A granite measuring table rests on three height-adjustable steel screws with ball ends of 8 mm radius. Between each ball and the stone goes one of these parts, set in a blind bore of 24.1 mm diameter, 10 mm deep, in the table's underside. From the table's middle the bores are at x ±140, y −234 and at x 0, y 234. The worst-loaded one carries 1,190 N. The aluminium base below grows more than granite with temperature, and the table must neither shift nor be strained by it. The yearly need is 900.

Stone and base must be free to grow apart while the table keeps its place. A straight vee does both: the ball can slide along it but not across. With all three vees pointing to the table's middle, that middle stays put.

The part is turned from 42CrMo4 bar, 24 mm in diameter and 12 mm high, and a 90 degree vee 7 mm deep is cut with a chamfer mill. It bottoms in the bore and stands 2 mm out, so the load goes straight into the granite and the bond only keeps the seat from falling out or turning.

Each flank takes 1,190/√2 = 840 N from a ball of 8 mm radius, a contact peak of about 3.2 GPa. Soft steel would dent, so the seat is hardened. Above the vee 5 mm of steel remain.

The part in FreeCAD (millimetres):

```python
"""Table seat. The three vees point to the table's middle, so that granite and base may grow apart"""

import FreeCAD as App
import Part
from FreeCAD import Vector

VEE_D = 24
VEE_H = 12
VEE_DEPTH = 7

seat = Part.makeCylinder(VEE_D / 2, VEE_H)
seat = seat.makeChamfer(1, [e for e in seat.Edges if e.CenterOfMass.z > VEE_H - 0.01])

vee = Part.Face(Part.makePolygon([
    Vector(-VEE_D, -VEE_DEPTH, 0),
    Vector(-VEE_D, VEE_DEPTH, 0),
    Vector(-VEE_D, 0, VEE_DEPTH),
    Vector(-VEE_D, -VEE_DEPTH, 0),
]))
seat = seat.cut(vee.extrude(Vector(2 * VEE_D, 0, 0)))

result = seat
Part.show(result)
```
